- Takes up to 350 A of welding current off the turning steel spindle of a positioner, so that none crosses its bearings. Datum: spindle axis.
- Spindle: 50 diameter, turns ±180° at up to 70°/s.
- Guide: an insulating slot, 40.2 wide and 30.1 along the spindle, closed on all four sides from 50 to 106 out from the axis.
- Spring: 22 outside, seated at 106; 26 long when it gives its 150 N.
- Cable lug: for M8, 18 wide, against the end face on the far side from the turning beam, clear of the guide.
- The track must not gall or rust. Contact grease is allowed, with a supply that lasts between services.
- Dusty, dry. 200 a year.

Current and sliding contact both point to copper: it conducts well and is softer than the spindle, so the cheap block wears first. At this number it is milled from bar.

The block is 40 × 29.9 mm, a sliding fit in the guide, and reaches from 18 to 80 mm off the axis, where the spring meets it. Thirty millimetres stay inside the guide, which keeps it from tilting.

A saddle of 25 mm radius wraps the spindle. Less its grease wells and their grooves it has about 860 mm² of projected contact: 0.17 MPa under 150 N, and 0.41 A/mm² at 350 A.

Two blind wells, 7 mm across, open into the saddle. Both lie at the middle of its length, and alone they would feed grease to only 7 mm of the 29.9 mm track: some 11 mm on either side would have no supply against galling and rust. So a groove runs through each well, parallel to the spindle, 3 mm wide, 1.5 mm deep and 24 mm long. It stops 3 mm short of both ends, which holds the grease in; what creeps past greases the rest. The M8 thread for the lug is 15 mm deep and sits 39 mm from the axis. There the 18 mm wide lug clears the guide by 2 mm, and 5 mm of copper remains between thread and wells.

The model, in CadQuery:

```python
"""Return brush."""

import math
import cadquery as cq

PITCH = {3: 0.5, 4: 0.7, 5: 0.8, 6: 1, 8: 1.25, 10: 1.5, 12: 1.75, 16: 2}
CORE_HOLE = {3: 2.5, 4: 3.3, 5: 4.2, 6: 5, 8: 6.8, 10: 8.5, 12: 10.2, 16: 14}

BRUSH = ((-20, 20), (18, 80), (-46, -16.1))
GREASE_WELL, GREASE_WELLS = (7, 10), [(-8, 0), (8, 0)]  # in the saddle: they feed copper contact grease to the track, against galling and rust
GREASE_GROOVE = (3, 24, 25.2)  # through each well, along the spindle, to spread its grease: width, length, and its floor from the axis, 1.5 deep in the saddle
LUG_SCREW = (8, 16, 3)  # m, length, grip

(x0, x1), (y0, y1), (z0, z1) = BRUSH
middle = (z0 + z1) / 2

brush = (
    cq.Workplane("XY", origin=(0, 0, z0))
    .moveTo((x0 + x1) / 2, (y0 + y1) / 2)
    .rect(x1 - x0, y1 - y0)
    .extrude(z1 - z0)
)
saddle = cq.Workplane("XY", origin=(0, 0, z0)).circle(25).extrude(z1 - z0)
brush = brush.cut(saddle)

m, length, grip = LUG_SCREW
depth = math.ceil(length - grip + 1.5 * PITCH[m])
lug_face = cq.Workplane("XY", origin=(0, 39, z0))
thread = lug_face.circle(m / 2).extrude(depth)
core = lug_face.circle(CORE_HOLE[m] / 2).extrude(depth + 3 * PITCH[m])
brush = brush.cut(thread).cut(core)

d, deep = GREASE_WELL
wells = cq.Workplane("XZ", origin=(0, 31, middle)).pushPoints(GREASE_WELLS).circle(d / 2).extrude(deep)
brush = brush.cut(wells)

wide, long, floor = GREASE_GROOVE
grooves = cq.Workplane("XZ", origin=(0, floor, middle)).pushPoints(GREASE_WELLS).slot2D(long, wide, 90).extrude(5)
brush = brush.cut(grooves)

result = brush
```
